- Middle gear of a toy's reduction train: it takes 3.6:1 from a fast pinion and hands it on to a slower gear.
- Datum: x along its shaft, a fixed 2 mm steel pin. Bearing bosses stand at x = 2.1 and 11.7.
- Driven by: 10-tooth acetal pinion, module 0.6, profile shift +0.35, x = 1.5 to 6.5, centres 13.8 mm.
- Drives: 36-tooth acetal gear, module 0.8, profile shift -0.35, x = 7 to 11, centres 18.4 mm.
- Pressure angle 20°.
- Torque up to 0.049 N m, when a clutch further on slips. About 89 rpm, a few seconds at a time, both ways, greased.
- 60,000 a year.

The centres and the ratio fix the teeth: 36 of module 0.6 for the wheel, and 10 of module 0.8 for the pinion. Both are moulded in one piece, so no joint has to carry the torque. PA6 is chosen because both mating gears are of acetal, and unlike plastics wear each other less.

The pinion is the weak spot. At its 4 mm pitch radius the teeth carry 0.049 / 0.004 = 12.3 N over 4 mm of face. With a form factor of 0.3 that is 12.3 / (4 × 0.8 × 0.3) = 13 MPa at the root. Its +0.35 profile shift thickens those roots, which ten teeth would otherwise undercut. The wheel's -0.35 matches its driver's shift.

The wheel runs from x = 2.9 to 6 and is dished to a 1.5 mm web, which cools evenly with the 1.4 mm rim. The hub, 4.35 mm from bore to recess, sets last and has to be packed from the gate. A 5 mm boss at x = 2.3 takes the end thrust on a small radius. The gate lies on the hub's face at x = 2.9, beside that boss: it feeds the thickest section, and its stub has 0.6 mm of room behind the thrust face. On the pinion's end, 0.2 mm from the bearing boss, a stub could rub. The bore is 2.1 mm, for free running on the pin.

The part in FreeCAD (millimetres):

```python
"""Idler. Its shaft lies along z here, which is x in the toy, from the same zero."""

import FreeCAD as App
import Part
from FreeCAD import Vector
from math import acos, cos, degrees, pi, radians, sin, tan

THIN = 1.5
DRAFT = 0.6
FINE = 0.6
MEDIUM = 0.8
BACKLASH = 0.16
SHIFT = 0.35
PINION = 10
SPUR = 36
SPUR_FACES = (2.9, 6)
SHAFT = 2
RUN = 0.1


def polar(r, degrees, z):
    return Vector(r * cos(radians(degrees)), r * sin(radians(degrees)), z)


def post(d, root, tip, draft=DRAFT):
    """A boss: d across at its tip, growing toward its root."""
    length = abs(tip - root)
    return Part.makeCone(d / 2 + length * tan(radians(draft)), d / 2, length, Vector(0, 0, root), Vector(0, 0, tip - root))


def turned(profile):
    """A profile (radius, z) revolved about the z axis."""
    points = [Vector(r, 0, z) for r, z in profile]
    face = Part.Face(Part.makePolygon(points + points[:1]))
    return face.revolve(Vector(0, 0, 0), Vector(0, 0, 1), 360)


def toothed(teeth, module, shift, z0, z1):
    """An involute spur gear of 20 degrees, with a tooth on +x."""
    pitch, pressure = module * teeth / 2, radians(20)
    base, tip, root = pitch * cos(pressure), pitch + module * (0.95 + min(shift, 0.2)), pitch - module * (1.25 - shift)
    half = (module * (pi / 2 + 2 * shift * tan(pressure)) - BACKLASH / 2) / (2 * pitch) + tan(pressure) - pressure
    low = max(base, root + 0.1)
    flank = [(r, degrees(half - tan(acos(base / r)) + acos(base / r))) for r in (low, (low + tip) / 2, tip)]
    foot, step, edges = flank[0][1], 360 / teeth, []
    for k in range(teeth):
        rise, fall = ([polar(r, k * step + way * a, z0) for r, a in flank] for way in (-1, 1))
        before, after, following = (polar(root, k * step + a, z0) for a in (-foot, foot, step - foot))
        edges += [
            Part.LineSegment(before, rise[0]).toShape(),
            Part.Arc(*rise).toShape(),
            Part.LineSegment(rise[2], fall[2]).toShape(),
            Part.Arc(*fall[::-1]).toShape(),
            Part.LineSegment(fall[0], after).toShape(),
            Part.LineSegment(after, following).toShape(),
        ]
    return Part.Face(Part.Wire(edges)).extrude(Vector(0, 0, z1 - z0))


def dished(z0, z1, hub, rim):
    """The recesses that leave a gear a web between its hub and its rim."""
    deep = (z1 - z0 - THIN) / 2
    return [turned([(hub, z), (rim, z), (rim - 0.1, z + way * deep), (hub + 0.1, z + way * deep)]) for z, way in ((z0, 1), (z1, -1))]


gear = toothed(SPUR, FINE, -SHIFT, *SPUR_FACES)
gear = gear.fuse(toothed(PINION, MEDIUM, SHIFT, SPUR_FACES[1], 11.5))
gear = gear.fuse(post(5, 3, 2.3)).removeSplitter()
for recess in dished(*SPUR_FACES, 5.4, 8.4):
    gear = gear.cut(recess)
gear = gear.cut(Part.makeCylinder((SHAFT + RUN) / 2, 10, Vector(0, 0, 2)))

result = gear
Part.show(result)
```
